- Job: closes the arm roots of a folding quadcopter from below and forms its belly.
- Positions in mm from the centreline, midway between the motor rows, y aft.
- M3 screws pass up through it at the arm pivots (±16, -84), (±16, -11); stop sleeves (±7.8, -79.3), (±7.8, -6.3); locks (±33.4, -84), (±32.4, 9.3); and camera cheeks (±13, -127), (±13, -111).
- Four board screws end above it at (±15.25, -62.25) and (±15.25, -31.75), heads down; a hex key must reach them with the plate fitted.
- At full thrust a front arm's root presses down with about 260 N at its pivot: 125 N from the thrust and 135 N from a disc spring that always bears on the arm there. A 2 kg payload hangs below on a sling.
- It lands on grass and grit, and comes off whenever an arm is changed.
- Yearly need: 1,000.

This is a flat cover with many holes, so I rout it from 2.5 mm phenolic laminate, which needs no tooling and is cheap to replace when scraped.

The sixteen frame screws get 3.2 mm holes. Their heads lie below the plate, so the aircraft stands on steel and not on the laminate. Four 5 mm holes let the key through to the board screws.

Lobes carry the sheet out past each lock screw, because the arms are clamped there. Behind the rear arms nothing needs a floor, so the plate ends at y = 35 and saves weight; forward it runs to y = -131 to hold the camera cheeks.

Three openings on the centreline, 12 × 16, 14 × 40 and 16 × 22 mm, lighten the plate. Their corners have a 4 mm radius. A payload sling can pass round the sheet beside the middle and rear ones. With 2 kg on it and the motors shaking it, the sling could chafe through on square edges. So these two openings, the two triangular windows that flank the rear one and the outline aft of y = -70 are rounded to a 1 mm radius on both faces; the router does this too, with the plate turned over for the second face. The strut behind each window is 2.5 mm wide, so that the roundings on its two sides don't meet. Ahead of y = -70 the outline stays square, because the heads of the camera cheeks' screws reach to 0.35 mm from it.

The model, in CadQuery:

```python
"""Bottom plate."""

from math import cos, radians, sin
import cadquery as cq

SIDES = (1, -1)
PLATE_T = 2.5
M3_CLEAR = 3.2
MOUNT = 30.5  # standard square M3 pattern of flight stacks and video transmitters
STACK_Y = -47
GUIDE_R = 9.5
GUIDE_ANGLE = 150
FRONT = dict(pivot=(16, -84), lock=(33.4, -84))
REAR = dict(pivot=(16, -11), lock=(32.4, 9.3))
LOBES = [(21, -91, 4), (36.4, -94, 4), (39.2, -80.5, 3.5), (20.3, -76.6, 17), (20.3, -15.5, 18), (41.6, 9, 5),
         (33, 17, 8), (21.5, 21.3, 12)]
BOTTOM_EDGE = [(9, -126, 2), (9, -131, 2), (16.2, -131, 3), (16.2, -96, 4), *LOBES, (16, 35, 4)]
STRUT_WINDOW = [(19.2, 5.6, 1.1), (28.4, 15.2, 1.1), (19.2, 20.5, 1.1)]  # leaves a strut of 2.5 behind it, rounded on both sides
BOTTOM_VENTS = [(-111, 12, 16), (STACK_Y, 14, 40), (17, 16, 22)]
VENT_R, DRIVER_HOLE = 4, 5  # a key reaches the stack screws through the bottom plate
SLING_R, SLING_FROM = 1, -70  # aft of this y, the edges that a payload sling can bear on are rounded
CAMERA_Y = -118
CHEEK_X = 13
CHEEK_FOOT_HOLES = (-9, 7)


def rounded(corners):
    """A closed outline through corners (x, y, radius)."""
    outline = cq.Wire.makePolygon([cq.Vector(x, y, 0) for x, y, _ in corners], close=True)
    face = cq.Face.makeFromWires(outline)
    for x, y, radius in corners:
        if radius:
            corner = cq.Vector(x, y, 0)
            nearest = min(face.Vertices(), key=lambda v: (v.Center() - corner).Length)
            face = face.fillet2D(radius, [nearest])
    return cq.Workplane("XY").newObject([face.outerWire()]).toPending()


def flipped(corners):
    return [(-x, *rest) for x, *rest in reversed(corners)]


def symmetric(half):
    return half + flipped(half)


def pairs(*points):
    return [(side * x, y) for x, y in points for side in SIDES]


def mount_holes(y=0):
    return pairs((MOUNT / 2, y - MOUNT / 2), (MOUNT / 2, y + MOUNT / 2))


def polar(radius, angle):
    return radius * cos(radians(angle)), radius * sin(radians(angle))


def guide(arm):
    dx, dy = polar(GUIDE_R, GUIDE_ANGLE)
    return arm["pivot"][0] + dx, arm["pivot"][1] + dy


PIVOTS = pairs(FRONT["pivot"], REAR["pivot"])
LOCKS = pairs(FRONT["lock"], REAR["lock"])
GUIDES = pairs(guide(FRONT), guide(REAR))
CHEEK_FEET = pairs(*[(CHEEK_X, CAMERA_Y + y) for y in CHEEK_FOOT_HOLES])
holes = [(M3_CLEAR, PIVOTS + LOCKS + GUIDES + CHEEK_FEET), (DRIVER_HOLE, mount_holes(STACK_Y))]

part = rounded(symmetric(BOTTOM_EDGE)).extrude(PLATE_T)
for window in (STRUT_WINDOW, flipped(STRUT_WINDOW)):
    part = part.cut(rounded(window).extrude(PLATE_T))
for y, width, length in BOTTOM_VENTS:
    vent = cq.Workplane("XY").center(0, y).rect(width, length).extrude(PLATE_T).edges("|Z").fillet(VENT_R)
    part = part.cut(vent)
for diameter, places in holes:
    part = part.cut(cq.Workplane("XY").pushPoints(places).circle(diameter / 2).extrude(PLATE_T))

aft = cq.Workplane("XY").box(200, 200, 20, centered=(True, False, True)).translate((0, SLING_FROM, 0))
nose = part.cut(aft)  # stays square: the heads of the cheek screws reach almost to its edge
plate = part.intersect(aft).edges("|Y").fillet(SLING_R)  # each fillet runs on round the corners of its outline

result = plate.union(nose)
```
